Design the left wall of a carrier for 13 steel wafer frames; 1,200 a year. Datum: outer face, bottom edge, mid-depth; y runs rearward. Sizes in mm.

- Frames, 1.5 thick: rest at 32.5, then every 10; side guide 6.2 in, support to 14.4 in. They enter from the front, y = -193.5.
- Cross members end 10.5 in. M4 screws: y -86, -47, 83, 124 at height 8; y -54, 12 at 175.8. 3 mm dowels: y -66.5, 113 at 8; y -45, 3 at 175.8. The lower members' tops sit at 18.5.
- Rear stop: 10 wide at y 101.7, back 6.2 in, M4 at heights 50 and 138.
- Cover edge: heights 167 to 169, 4.9 in.
- Latch comb: 37.6 wide at y -100, back 3.6 in. It falls 5.5 from its open foot height of 25.4. Its 4.5 high teeth then stand 0.1 below each frame's rest. A spring-loaded 5.2 pin below it runs 6.6 in.
- Keeper: M3 at y -125, -75, height 162.
- Stacking pin: 5 mm, 8 deep in the top edge at y -4, 6.6 in. It stands 4 proud and enters a socket at the same place in the bottom edge of the carrier above.

Lifting load 180 N. Washed at 60 °C.

The wall is one long ribbed section, so I extrude it in 6063-T6, finish-mill the slots from one zero and hard anodise it. The die's ribs must be 5.5 thick: the low slot roofs beside the latch need 4.9, plus 0.3 to mill off each face. Elsewhere milling thins the ribs to 2, and from y 96.6, where the rear stop's seat begins, to the rear edge it takes them off. Milling from solid would waste nearly half the blank.

Twelve 2 mm ribs and a deep bottom ledge give the 13 levels. Rib ends are bevelled over 5.2 mm to lead frames in. The ledge's underside, at 18.5, sets the lower members' height, so their dowel holes are upright slots. Above, one round hole and one lengthwise slot locate the top member without fighting its tolerances.

The comb runs in a 38 mm channel, 0.2 clear each side, with 3.4 of web behind it. The channel's end at 19.9 stops its fall. Around it, the roofs of the lower twelve slots ramp down to 5.1; the keeper does this for the top one. A fallen tooth reaches 4.4, so the 0.7 left above it is too little for a 1.5 frame. Slot floors dip 0.5 towards the channel, so a skewed frame finds no edge.

The model, in CadQuery:

```python
"""Left side."""

import cadquery as cq

DEPTH = 387
SLOTS, PITCH, FIRST = 13, 10, 32.5
FRONT, BACK = -DEPTH / 2, DEPTH / 2
LEVELS = [FIRST + i * PITCH for i in range(SLOTS)]  # the frames' undersides
SIDES = (-1, 1)
PLAY = 0.2
M3, M4 = 3, 4
CLEAR = {M3: 3.4, M4: 4.5}
CSK_HEAD = {M3: 6.72, M4: 8.96}  # ISO 10642
CBORE_D, CBORE_H = 8, 4.4
SIDE_H, WALL, RAIL_T, RIB_TIP = 182, 6.2, 10.5, 14.4  # film frame 300: slot floors 381.4 apart for flats of 380
LEDGE_Z, REBATE, REBATE_H = 18.5, 2.7, 15
RIB_T, NOSE_L, NOSE_DROP = 2, 2, 0.4
BEVEL, BEVEL_L = 3, 5.2
GROOVE_Z, RAIL_Z, GROOVE_X = 166.7, 169.2, 4.4
CORNER_R = 3
SPARE_D, SPARE_HOLES = 3, [(s * 80, 174.5) for s in SIDES]  # open holes
NICHE_Y, NICHE_W, NICHE_H = -111, 14, 20  # across the edge of the left top rail
PIN_X = (REBATE + RAIL_T) / 2  # stacking pins and foot pin
STACK_D, STACK_Y = 5, -4  # with flange and posts off, they enter the sockets of the cassette above
STACK_SEAT = 8
SOCKET_D = 5.5
SOCKET_H = 5
DOWEL_HOLE = 3.05
DOWEL_SLOT = 6
STOP_T = 10
STOP_Y = 101.7
STOP_SCREWS = (50, 138)
RIB_END = STOP_Y - (STOP_T + PLAY) / 2
LATCH_Y, CHANNEL_W = -100, 38  # the teeth run on to 2.2 short of the seated frames' rims
STROKE = 5.5
RAIL_LIFT = 0.3  # of the rails over a port's plate; the comb stands so much lower there
TOOTH_H = 4.5
TOOTH_UNDER = 0.1
FOOT_H = 7
SPINE_T, SPINE_UNDER, BOW = 2.5, 0.1, 0.2  # the spine lies under the slot floors, with room behind it
FLOOR_DIP = 0.5
COMB_X, COMB_Z = WALL - SPINE_UNDER - SPINE_T, FIRST - TOOTH_UNDER - FOOT_H
CHANNEL_X, CHANNEL_Z = COMB_X - BOW, COMB_Z - STROKE
GATE_H = PITCH - TOOTH_UNDER - TOOTH_H - RAIL_LIFT
GATE_TIP, GATE_Y, RAMP_Y = 12.8, 27, 43
KEEPER_SCREWS = [(s * 25, 9.5) for s in SIDES]
BORE_D, BORE_H, GUIDE_D = 5.4, 18, 4
FRONT_SCREWS, REAR_SCREWS, BASE_SCREW_Z = (-86, -47), (83, 124), 8
FRONT_DOWEL, REAR_DOWEL = sum(FRONT_SCREWS) / 2, 113  # the rear one stands behind the seat of the rear stop
COVER_TOP = 169
WASHER_T = 0.8
BRIDGE_Y = -21
BRIDGE_Z = COVER_TOP + WASHER_T
BRIDGE_SCREW_Y, BRIDGE_DOWEL_Y, BRIDGE_SCREW_Z = 33, 24, 6
GATE = [(-RAMP_Y, PITCH - RIB_T), (-GATE_Y, GATE_H), (GATE_Y, GATE_H), (RAMP_Y, PITCH - RIB_T)]
SIDE_SECTION = [(0, SIDE_H, 1), (0, REBATE_H, 0.5), (REBATE, REBATE_H, 0.5), (REBATE, 0), (RAIL_T, 0), (RAIL_T, LEDGE_Z),
                (RIB_TIP, LEDGE_Z), (RIB_TIP, FIRST), (WALL, FIRST), (WALL, GROOVE_Z), (GROOVE_X, GROOVE_Z),
                (GROOVE_X, RAIL_Z), (RAIL_T, RAIL_Z), (RAIL_T, SIDE_H)]
BASE_HOLES = [(y, BASE_SCREW_Z) for y in FRONT_SCREWS + REAR_SCREWS]
BRIDGE_HOLES = [(BRIDGE_Y + s * BRIDGE_SCREW_Y, BRIDGE_Z + BRIDGE_SCREW_Z) for s in SIDES]
STOP_HOLES = [(STOP_Y, z) for z in STOP_SCREWS]
KEEPER_HOLES = [(LATCH_Y + y, LEVELS[-1] + z) for y, z in KEEPER_SCREWS]
BASE_DOWELS = [(y, BASE_SCREW_Z) for y in (FRONT_DOWEL, REAR_DOWEL)]
BRIDGE_DOWELS = [(BRIDGE_Y + s * BRIDGE_DOWEL_Y, BRIDGE_Z + BRIDGE_SCREW_Z) for s in SIDES]
DOWEL_SLOTS = [(BRIDGE_DOWELS[0], 0), *[(at, 90) for at in BASE_DOWELS]]  # the ledge sets the bases' height


def facing_left(body, x, places):
    """Places (y, z) on the body, on a plane at x whose normal points to the left."""
    return body.copyWorkplane(cq.Workplane("ZY", origin=(x, 0, 0))).pushPoints([(z, y) for y, z in places])


def make_side():
    """What both side plates share, drawn for the left one."""
    plate = cq.Workplane("XZ").polyline([c[:2] for c in SIDE_SECTION]).close().extrude(BACK, both=True)
    for x, z, *r in SIDE_SECTION:
        if r:
            plate = plate.edges(cq.selectors.NearestToPointSelector((x, 0, z))).fillet(r[0])
    mouth = (
        cq.Workplane("YZ", origin=(WALL, FRONT, FIRST))
        .polyline([(0, 0), (0, -NOSE_DROP), (NOSE_L, 0)]).close()
        .extrude(RIB_TIP - WALL)
    )
    plate = plate.cut(mouth)
    # Ribs, tapered and bevelled at the mouth
    rib = (
        cq.Workplane("YZ", origin=(WALL, 0, 0))
        .polyline([(FRONT, -NOSE_DROP), (FRONT, NOSE_DROP - RIB_T), (FRONT + NOSE_L, -RIB_T),
                   (RIB_END, -RIB_T), (RIB_END, 0), (FRONT + NOSE_L, 0)]).close()
        .extrude(RIB_TIP - WALL)
    )
    bevel = (
        cq.Workplane("XY")
        .polyline([(RIB_TIP - BEVEL, FRONT), (RIB_TIP, FRONT), (RIB_TIP, FRONT + BEVEL_L)]).close()
        .extrude(-RIB_T)
    )
    rib = rib.cut(bevel)
    for z in LEVELS[1:]:
        plate = plate.union(rib.translate((0, 0, z)))
    # Seat of the rear stop
    seat = cq.Workplane("XY", origin=(WALL, RIB_END, 0)).box(RIB_TIP, STOP_T + PLAY, SIDE_H, centered=False)
    plate = plate.cut(seat)
    plate = facing_left(plate, REBATE, BASE_HOLES).cboreHole(CLEAR[M4], CBORE_D, CBORE_H)
    plate = facing_left(plate, 0, BRIDGE_HOLES).cboreHole(CLEAR[M4], CBORE_D, CBORE_H)
    plate = facing_left(plate, 0, STOP_HOLES).cskHole(CLEAR[M4], CSK_HEAD[M4], 90)
    plate = facing_left(plate, 0, SPARE_HOLES).hole(SPARE_D)
    plate = facing_left(plate, 0, BRIDGE_DOWELS[1:]).hole(DOWEL_HOLE)
    for (y, z), angle in DOWEL_SLOTS:
        slot = cq.Workplane("YZ", origin=(0, y, z)).slot2D(DOWEL_SLOT, DOWEL_HOLE, angle).extrude(RAIL_T)
        plate = plate.cut(slot)
    pin_seat = cq.Workplane("XY", origin=(PIN_X, STACK_Y, SIDE_H)).circle(STACK_D / 2).extrude(-STACK_SEAT)
    socket = cq.Workplane("XY", origin=(PIN_X, STACK_Y, 0)).circle(SOCKET_D / 2).extrude(SOCKET_H)
    return plate.cut(pin_seat).cut(socket)


plate = make_side()
niche = (
    cq.Workplane("YZ", origin=(WALL, NICHE_Y, RAIL_Z))
    .rect(NICHE_W, NICHE_H).extrude(RAIL_T)
    .edges("|X").fillet(CORNER_R)
)
plate = plate.cut(niche)

# Gates under the ribs, and the dip of each slot floor
gate = cq.Workplane("YZ", origin=(WALL, LATCH_Y, 0)).polyline(GATE).close().extrude(GATE_TIP - WALL)
for z in LEVELS[:-1]:
    plate = plate.union(gate.translate((0, 0, z)))
dip = (
    cq.Workplane("XY", origin=(WALL, LATCH_Y, 0))
    .polyline([(0, -GATE_Y), (0, GATE_Y), (-FLOOR_DIP, CHANNEL_W / 2), (-FLOOR_DIP, -CHANNEL_W / 2)]).close()
    .extrude(GATE_H)
)
for z in LEVELS:
    plate = plate.cut(dip.translate((0, 0, z)))

# Channel of the latch comb, and bore of its foot pin and spring
channel = (
    cq.Workplane("YZ", origin=(CHANNEL_X, LATCH_Y, (CHANNEL_Z + RAIL_Z) / 2))
    .rect(CHANNEL_W, RAIL_Z - CHANNEL_Z).extrude(RIB_TIP)
    .edges("|X").fillet(CORNER_R)
)
bore = cq.Workplane("XY", origin=(PIN_X, LATCH_Y, 0)).circle(BORE_D / 2).extrude(BORE_H)
guide = cq.Workplane("XY", origin=(PIN_X, LATCH_Y, 0)).circle(GUIDE_D / 2).extrude(CHANNEL_Z)
plate = plate.cut(channel).cut(bore).cut(guide)
plate = facing_left(plate, 0, KEEPER_HOLES).cskHole(CLEAR[M3], CSK_HEAD[M3], 90)

result = plate
```
